Conduits come down into a wall panel through its top end, and this part closes that end. Datum: the panel's middle for x, the outer face of its back for z, and this wall's own outer face for y, inward.

The back and sides are one steel channel, 505 mm wide inside, with the back's inner face at z = 1.5 and inside bends of 1.5 mm. Four 10-32 screws come through the sides at y = 13, z = 30 and 116, and must also earth the wall. The channel's front rims are 19 mm wide, with outer faces at z = 146; the front sheet beds on them and on this wall.

Electricians bring 1/2, 3/4 and 1 in conduits, which need holes of 22.2, 28.2 and 34.9 mm. Unused places must stay shut. Branch wires run in gutters at x = ±155 to ±250. Dry rooms; 4,000 a year.

An end wall that can be opened for any of three conduit sizes, yet is shut as delivered, calls for knockouts. I punch them in 1.5 mm galvanised steel and fold the sheet on four sides. The zinc conducts, so the screws earth the wall without masking.

There are ten knockouts for 1/2 in, eight for 3/4 in and six for 1 in, in three rows. The outermost of each row lie 192 to 198 mm from the middle, so every size has a straight way into both gutters. Each slug is part-sheared and stands 0.8 mm inward, which leaves it held until it is struck.

The side flanges measure 505 mm over their faces and carry extruded collars: 2.8 mm of thread instead of 1.5. The front lip is 19 mm wide, like the channel's rims, and continues their bed.

The side and back flanges stop 3.5 mm short of the corners. This clears the channel's inside bends, and lets all four sides fold without welding.

CAD program (build123d, mm):

```python
"""Knockout end wall."""

from itertools import pairwise
from math import atan2, cos, degrees, dist, radians, sin, tan
from build123d import *

UP = (Align.CENTER, Align.CENTER, Align.MIN)
SIDES = (-1, 1)
NO_10 = (4.83, 0.794)
COLLAR_H = 1.3  # extruded holes in sheet
BOX_W = 508
BOX_D = 146
BOX_T, BOX_LIP = 1.5, 19
END_FLANGE, END_SCREW_IN, END_SCREW_Z = 22, 13, (30, 116)  # end walls
END_RELIEF, LIP_GAP = 3.5, 0.5  # at their corners
END_X, END_LIP_X, END_SIDE_Z = BOX_W / 2 - BOX_T, BOX_W / 2 - BOX_LIP - LIP_GAP, (BOX_T + END_RELIEF, BOX_D - END_RELIEF)
KNOCKOUTS, KNOCKOUT_STEP = [(34.9, 30, 77, 6), (28.2, 115, 55, 8), (22.2, 74, 44, 10)], 0.8


def way(angle):
    return Vector(cos(radians(angle)), sin(radians(angle)))


def strip_section(plane, start, heading, steps, t):
    """Section of a bent strip, whose metal lies left of the path. Steps: (flat, bend to the left, inner radius)."""
    here = Vector(start)
    with BuildSketch(plane) as section:
        with BuildLine():
            Line(here, here + way(heading + 90) * t)
            for flat, bend, radius in steps:
                left, ahead = way(heading + 90), here + way(heading) * flat
                Line(here, ahead)
                Line(here + left * t, ahead + left * t)
                here = ahead
                if bend:
                    reach = radius + t if bend > 0 else -radius
                    centre = here + left * reach
                    for r in (reach, reach - t):
                        ThreePointArc(*[centre - way(heading + 90 + bend * k) * r for k in (0, 0.5, 1)])
                    heading += bend
                    here = centre - way(heading + 90) * reach
            Line(here, here + way(heading + 90) * t)
        make_face()
    return section.sketch


def folded(plane, corners, t):
    """Section of a sheet folded at these corners, to an inner radius of one thickness; its metal lies to their left."""
    legs = list(pairwise(corners))
    headings = [degrees(atan2(b[1] - a[1], b[0] - a[0])) for a, b in legs]
    bends = [(b - a + 180) % 360 - 180 for a, b in pairwise(headings)] + [0]
    setbacks = [0] + [(2 * t if bend > 0 else t) * tan(radians(abs(bend) / 2)) for bend in bends]
    steps = [(dist(*leg) - setbacks[k] - setbacks[k + 1], bends[k], t) for k, leg in enumerate(legs)]
    return strip_section(plane, corners[0], headings[0], steps, t)


def level(z, sign=1):
    return Plane((0, 0, z), x_dir=(1, 0, 0), z_dir=(0, 0, sign))


def collars(places, toward, t):
    """Extruded holes, tapped 10-32, which stand on the sheet at these places."""
    with Locations(*[Plane(place, z_dir=toward) for place in places]):
        Cylinder((NO_10[0] + t) / 2, COLLAR_H, align=UP)
        Cylinder(NO_10[0] / 2, 2 * (t + COLLAR_H), mode=Mode.SUBTRACT)


def make_blank_end_wall():
    """The folded wall, before its knockouts. Its outer face is y = 0, and its flanges point to +y."""
    with BuildPart() as wall:
        sides = folded(level(END_SIDE_Z[0]), [(-END_X, END_FLANGE), (-END_X, 0), (END_X, 0), (END_X, END_FLANGE)], BOX_T)
        extrude(sides, END_SIDE_Z[1] - END_SIDE_Z[0], dir=(0, 0, 1))
        extrude(folded(Plane.YZ, [(0, BOX_D / 2), (0, BOX_T), (END_FLANGE, BOX_T)], BOX_T), END_X - END_RELIEF, both=True)
        extrude(folded(Plane.YZ, [(BOX_LIP, BOX_D), (0, BOX_D), (0, BOX_D / 2)], BOX_T), END_LIP_X, both=True)
        for side in SIDES:
            collars([(side * (END_X - BOX_T), END_SCREW_IN, z) for z in END_SCREW_Z], (-side, 0, 0), BOX_T)
    return wall.part


with BuildPart() as wall:
    add(make_blank_end_wall())
    # Each slug is sheared all round but for a tie, and pressed part of the way back
    for y, mode in ((BOX_T, Mode.ADD), (0, Mode.SUBTRACT)):
        with BuildSketch(Plane.XZ.offset(-y)):
            for d, z, pitch, count in KNOCKOUTS:
                with Locations((0, z)), GridLocations(pitch, 0, count, 1):
                    Circle(d / 2)
        extrude(amount=-KNOCKOUT_STEP, mode=mode)

result = wall.part
```
